Floor tray for each of the five mains-powered units in a stacked laboratory instrument; 7,500 a year. Datum: x back from the front seam, y left from the middle, z up from the underside.

A steel case rests on it at z = 15, from x = 70 to 419; 2.9 mm tapping screws come down at (135, -148) and (330, 120). The unit below has 17 mm sockets, 1.5 mm deep, at x = 80 and 409, y = ±120; in the middle of each stands a screw head, 5.5 mm across and 2.4 mm high. 1.5 mm stays open between units. Side panels stand on the rim at z = 16; their lips hang 5 mm inside it, out to y = ±159.7, up to x = 103 and from x = 410. A leak pan lies at x = 4 to 73, with a 9 mm gutter leaving forward at y = -44. A 20 x 8 mm button at y = 136, z = 8 moves 3 mm on a 6 mm wide rod. Lines run down the front, up to 11 mm behind the seam. Air enters low at the sides. The lowest base carries 550 N.

The base carries weight, locates its neighbours and lets air, drips and a button through. At 7,500 a year it is injection moulded, in flame-retardant PC-ABS because mains parts sit above it.

Floor and walls are 2.5 mm with 1 degree of draft; ribs are 1.5 mm, so they sink less into the outside. They rise 12.5 mm to carry the case at z = 15. Two run along y = ±120, over the feet, so weight goes straight down: 140 N on a foot's 85 mm² is 1.6 N/mm². The feet are hollow, 16 mm across and 3 mm high: half enters the socket, half makes the gap.

Short ribs at x = 104 and 409 stand between the panels' lips and fix them lengthwise. Between the lips, 37 notches a side, 4.8 mm wide and 4 mm deep, admit air. The front curves in by 16 mm to clear the lines. Two slotted ribs guide the button's rod, and 6.2 mm bosses take the screws.

The part in build123d (millimetres):

```python
"""Base."""

from build123d import *

FOOT_D = 16
FOOT_H = 3
WALL, RIB, DRAFT, DEEP_DRAFT = 2.5, 1.5, 1, 0.6
COVE, SHUT_OFF = WALL / 2, 3  # radius of inside corners, and draft where core and cavity shut on each other
DEPTH = 422
BAND_Y = 162.5
BASE_H = 16
PLAY = 0.3
SCALLOP_R, SCALLOP_DEEP = 132, 16
VENTS, VENT_PITCH, VENT_X = 37, 8.1, 258
FEET = [(x, y) for x in (80, 409) for y in (-120, 120)]  # they nest in the top below
BASE_SCREWS = [(135, -148), (330, 120)]
LEDGES = (104, 409)  # ribs that carry the case cover and locate the sides
BUTTON = (136, 8)
BUTTON_SIZE = (20, 8)
SPOUT = (-44, 7)
PAN_X = 73
SHEET = 1
FLOOR = 16
ADD, CUT = Mode.ADD, Mode.SUBTRACT


def at_x(x):
    return Plane.YZ.offset(x)


def at_z(z):
    return Plane.XY.offset(z)


def about(middle, size):
    return middle - size / 2, middle + size / 2


def drawn(sketch, plane, depth, taper=0, mode=ADD, cove=0):
    """Extrudes a sketch; its walls lean inward by taper, and cove rounds all corners beyond the sketch."""
    way = plane.z_dir * sum(plane.z_dir) * (1 if depth > 0 else -1)
    solids = extrude(sketch.sketch, abs(depth), dir=way, clean=False, mode=Mode.PRIVATE).solids()
    if taper:
        solids = [solid.draft(solid.faces().sort_by(Axis(plane.origin, way))[1:-1], Plane(origin=plane.origin, z_dir=way), taper) for solid in solids]
    if cove:
        solids = [solid.fillet(cove, solid.edges() - solid.edges().group_by(Axis(plane.origin, way))[0]) for solid in solids]
    return add(solids, mode=mode)


def pad(plane, u, v, depth, r=0, taper=0, mode=ADD, at=((0, 0),), cove=0):
    with BuildSketch(plane) as sketch:
        with Locations(*[(a + sum(u) / 2, b + sum(v) / 2) for a, b in at]):
            size = abs(u[1] - u[0]), abs(v[1] - v[0])
            RectangleRounded(*size, r) if r else Rectangle(*size)
    drawn(sketch, plane, depth, taper, mode, cove)


def pocket(*sizes, **more):
    pad(*sizes, mode=CUT, **more)


def boss(plane, d, depth, at=((0, 0),), taper=0, mode=ADD):
    with BuildSketch(plane) as sketch:
        with Locations(*at):
            Circle(d / 2)
    drawn(sketch, plane, depth, taper, mode)


def holes(*sizes, **more):
    boss(*sizes, mode=CUT, **more)


def band(z, depth, inset=0, mode=ADD, cove=0):
    """Plan of the base, with the scallop through which the lines pass."""
    with BuildSketch(at_z(z)) as sketch:
        with Locations((DEPTH / 2, 0)):
            Rectangle(DEPTH - 2 * inset, 2 * (BAND_Y - inset))
        if not inset:
            fillet(sketch.vertices(), 2)
        with Locations((SCALLOP_DEEP - SCALLOP_R, 0)):
            Circle(SCALLOP_R + inset, mode=CUT)
    drawn(sketch, at_z(z), depth, DRAFT, mode, cove)


def gutter_notch(mode=ADD):
    """The leak pan's gutter lies in it."""
    pad(at_z(BASE_H), (4, 16), about(SPOUT[0], 10.8), WALL - BASE_H, taper=SHUT_OFF, mode=mode)


def base_pan(rise):
    band(BASE_H, -BASE_H)
    band(BASE_H, WALL - BASE_H, WALL, CUT, COVE)
    boss(at_z(0), FOOT_D, -FOOT_H, FEET, DRAFT)
    holes(at_z(-FOOT_H), FOOT_D - 4, FOOT_H, FEET, DRAFT)
    gutter_notch(CUT)
    pad(at_z(WALL), about(PAN_X + 1, RIB), (-150, FEET[1][1] + 8), rise, taper=DEEP_DRAFT)
    pocket(at_x(0), (-150, -97), (3.5, 13), 0.6)  # recess for the type plate


def vents(mode=ADD):
    places = spots((VENT_X, 0), [(x, s * (BAND_Y - 1)) for x, _ in grid(VENT_PITCH, VENTS, 1) for s in (-1, 1)])
    pad(at_z(BASE_H), about(0, 4.8), about(0, 4), -4, taper=SHUT_OFF, mode=mode, at=places)


def spots(middle, offsets, *size, swap=False):
    return [(middle[0] + (b if swap else a), middle[1] + (a if swap else b), *size) for a, b in offsets]


def grid(pitch, nu, nv):
    return [((i - (nu - 1) / 2) * pitch, (j - (nv - 1) / 2) * pitch) for i in range(nu) for j in range(nv)]


rise = FLOOR - SHEET - WALL
with BuildPart() as base:
    base_pan(rise)
    pad(at_z(WALL), (PAN_X + 1, DEPTH - 1), about(0, RIB), rise, taper=DEEP_DRAFT, at=[(0, y) for _, y in FEET[:2]])
    pad(at_z(WALL), about(0, RIB), about(0, 11), rise, taper=DEEP_DRAFT, at=[(x, s * 156) for x in LEDGES for s in (-1, 1)])
    boss(at_z(WALL), 6.2, rise, BASE_SCREWS, DEEP_DRAFT)
    holes(at_z(WALL + rise), 2.3, -11, BASE_SCREWS)
    guides = [(100, BUTTON[0]), (285, BUTTON[0])]
    pad(at_z(WALL), about(0, RIB), about(0, 14), 7, taper=DEEP_DRAFT, at=guides)
    pocket(at_z(WALL + 7), about(0, 4), about(0, 6.8), -5.7, taper=DRAFT, at=guides)
    pocket(at_x(-1), about(BUTTON[0], BUTTON_SIZE[0] + 2 * PLAY), about(BUTTON[1], BUTTON_SIZE[1] + 2 * PLAY), 5)
    vents(CUT)

result = base.part
```
